Our beginner's model airplane lands on a single belly wheel, on short grass or tarmac. Design its tyre.

All sizes are from the axle's centre and the wheel's mid-plane. The hub's rim is 13 mm wide and 32 mm across in the middle, falling to 31.8 mm at its edges. The wheel turns in a housing with an inside radius of 27 mm and 17.4 mm between its walls. The belly is 6.6 mm below the axle, and we want at least 15 mm of wheel below the belly. The load is 6 N at rest and 31 N in a hard landing. The aircraft is light, so aim for less than 3 g. 20,000 a year.

Three grams rules out solid rubber: a ring this size has a volume of about 14 cm³ and would weigh some 15 g. Moulded foam of 0.15 g/cm³ gives 2.1 g and softens the landing as well.

The outside diameter is 50 mm, which leaves 18.4 mm below the belly and 2 mm of air to the housing. Between rim and ground there are 9 mm of foam to squash. The tyre is 14 mm wide, half a millimetre more than the rim on each side, so it covers the rim's edges and still has 1.7 mm to each wall.

The outer corners are rounded by 6 mm, so the wheel can slip sideways over grass without digging in an edge. The bore follows the 32 mm rim closely and is glued to it; its corners have a 1 mm radius. The mould parts round the crown.

The part in build123d (millimetres):

```python
"""Tyre."""

from build123d import *

WHEEL_D = 50
WHEEL_W = 14
HUB_D = 32


def outline(points, radius=0):
    """A polygon, with round corners."""
    face = Face(Wire.make_polygon([(*p, 0) for p in points]))
    face = face if face.normal_at().Z > 0 else Face(Wire.make_polygon([(*p, 0) for p in points[::-1]]))
    return face.fillet_2d(radius, face.vertices()) if radius else face


def slab(x0, x1, y0, y1, radius=0):
    return outline([(x0, y0), (x1, y0), (x1, y1), (x0, y1)], radius)


with BuildPart() as tyre:
    with BuildSketch(Plane.XZ) as section:
        add(slab(HUB_D / 2 + 0.02, WHEEL_D / 2, -WHEEL_W / 2, WHEEL_W / 2))
        fillet(section.vertices().group_by(Axis.X)[-1], 6)
        fillet(section.vertices().group_by(Axis.X)[0], 1)
    revolve(axis=Axis.Z)

result = tyre.part
```
